Between the hinge cover and the head of a pallet truck's tiller, the front of the steel arm is bare. A trim piece should cover it, so that hands meet a smooth surface in line with the head.
- Datum: the hinge axis, measured up the arm, and the arm's own centre line.
- Arm: tube 50 deep and 60 wide, outer corners of 7 radius; its front face lies 25 from the centre line.
- The hinge cover ends at 74 and the head begins at 190.
- The head's front face is 33 from the centre line at its lower end.
- No load but a hand's grip. Dry indoor use.
- 200 a year, with little money for tools.

At 200 a year a mould for so small a piece is hard to justify, so it is sintered from PA12 powder and dyed black.

The neighbours leave 116 mm of height. The pad takes 106, from 80 to 186, with 6 mm free below and 4 above, so it can be placed without touching either cover. Its width is 46: the tube is 60 wide, but its rounded corners leave just that much flat to glue to.

It is 8 mm thick, which brings its face to 33 from the arm's centre line, level with the lower end of the head. The front edges are rounded by 3 mm for the hand. The back stays flat and sharp-edged, and gives the glue the whole 46 x 106 mm. There are no screws, and so no holes for it in the arm.

The part in CadQuery (millimetres):

```python
"""Arm pad."""

import cadquery as cq

ARM_TUBE = (50, 60)
PAD, PAD_SPAN = (46, 8), (80, 186)

pad = (
    cq.Workplane("XY", origin=(-ARM_TUBE[0] / 2 - PAD[1], 0, PAD_SPAN[0]))
    .box(PAD[1], PAD[0], PAD_SPAN[1] - PAD_SPAN[0], centered=(False, True, False))
    .faces("<X")
    .edges()
    .fillet(3)
)

result = pad
```
